Needed: the middle shell of a servo motor, 20,000 a year. It holds the stator and joins two end shields whose faces lie 56.5 mm apart. The datum is its front face and the motor's axis.
- Stator: a steel stack 49.09 mm across, from 14.5 to 42.5 mm, pushed in from the rear. It must not turn under 0.9 N m, even at 90 °C. Its rim has a keyway 2.2 mm wide at the top, with its floor 23.5 mm from the axis.
- Shields: spigots 3.5 mm long with O-rings, 47.96 mm across at the front and 48.96 mm at the rear. Each shield has a 2.2 mm hole at (25, 10.5), 3.8 mm deep, to set its angle.
- Four M3 screws run right through at (±14.4, ±23.6).
- M5 mounting screws and their key pass outside, along the corners at (±23.57, ±23.57), and need 9.5 mm across.
- Outside limit: a 57 mm square. It must carry heat forward and keep splashes out.

The section is the same from end to end, so I extrude it in 6063-T6 and saw it off. It is a 55.5 mm square with notched corners for the M5 screws, and 3.6 mm channels for the M3 ones. The walls are 3.25 mm at the flats, and 1.35 mm between channel and bore.

Both seats are bored in one chucking: 48 mm at the front and 49 mm behind. The step between them, at 14.5 mm, stops the stator. The stack is 0.09 mm too large for its seat. Heated by 170 K, the bore opens by 49 × 23e-6 × 170 = 0.19 mm and takes it. At 90 °C about 0.05 mm of grip is left at nominal sizes. Tolerances can use that up, so a reamed hole in the top takes a 2 mm dowel that reaches into the keyway.

A reamed hole in each end face holds a dowel that sets the shield's angle.

CAD program (OpenSCAD, mm):

```openscad
// Housing. A length of extruded profile, bored for the stator and both spigots.

$fn = 96;
eps = 0.01;

FRAME_W = 55.5;
ARM_W = 36.5;
CORNER_R = 3;
NOTCH_R = 5.5;
SCREW_FAR = 23.6;  // the tie screws lie in the upper and lower arms
SCREW_NEAR = 14.4;
LEAD_IN = 0.5;
DOWEL_IN = 3;
DOWEL_DRILL_D = 1.8;
DOWEL_PRESS_D = 1.98;
SHIELD_DOWEL = [25, 10.5];  // clocks each shield on the housing before its O-ring enters
FLANGE_T = 7;
HOUSING_L = 56.5;
STATOR_SEAT_D = 49;
FRONT_SEAT_D = 48;
CHANNEL_D = 3.6;
STATOR_PIN_L = 4;  // a dowel, pressed in flush with the top face, keys the stack
STATOR_PIN_Z = 43;
STACK_Z = 21.5;

function four(x, y) = [[x, y], [-x, y], [-x, -y], [x, -y]];

TIE_SCREWS = four(SCREW_NEAR, SCREW_FAR);

// The notched square, its corners and notches rounded.
module cross_profile(width) {
    offset(r = CORNER_R)
        offset(r = -CORNER_R - NOTCH_R)
            offset(delta = NOTCH_R) {
                square([width, ARM_W], center = true);
                square([ARM_W, width], center = true);
            }
}

// A solid revolved about z, from points [diameter, z].
module revolved(points) {
    rotate_extrude()
        polygon([for (p = points) [p[0] / 2, p[1]]]);
}

// The room of a blind reamed hole under z = 0; the dowel stops where the reamer did.
module dowel_seat(d, drilled) {
    revolved([[0, 0], [DOWEL_DRILL_D, 0], [DOWEL_DRILL_D, -drilled], [0, -drilled - 0.3 * DOWEL_DRILL_D]]);
    translate([0, 0, -DOWEL_IN])
        cylinder(d = d, h = DOWEL_IN + eps);
}

shoulder = STACK_Z - FLANGE_T;
lead = 2 * LEAD_IN * tan(30);

module bore() {
    revolved([
        [0, -eps],
        [FRONT_SEAT_D + lead, -eps],
        [FRONT_SEAT_D + lead, 0],
        [FRONT_SEAT_D, LEAD_IN],
        [FRONT_SEAT_D, shoulder],
        [STATOR_SEAT_D, shoulder],
        [STATOR_SEAT_D, HOUSING_L - LEAD_IN],
        [STATOR_SEAT_D + lead, HOUSING_L],
        [STATOR_SEAT_D + lead, HOUSING_L + eps],
        [0, HOUSING_L + eps]
    ]);
}

module housing() {
    difference() {
        linear_extrude(HOUSING_L)
            cross_profile(FRAME_W);

        bore($fn = 192);

        for (p = TIE_SCREWS)
            translate([p[0], p[1], -eps])
                cylinder(d = CHANNEL_D, h = HOUSING_L + 2 * eps);

        translate([SHIELD_DOWEL[0], SHIELD_DOWEL[1], 0])
            rotate([180, 0, 0])
                dowel_seat(DOWEL_PRESS_D, DOWEL_IN);
        translate([SHIELD_DOWEL[0], SHIELD_DOWEL[1], HOUSING_L])
            dowel_seat(DOWEL_PRESS_D, DOWEL_IN);

        translate([0, FRAME_W / 2 + eps, STATOR_PIN_Z - FLANGE_T])
            rotate([90, 0, 0])
                cylinder(d = DOWEL_PRESS_D, h = STATOR_PIN_L + eps);
    }
}

housing();
```
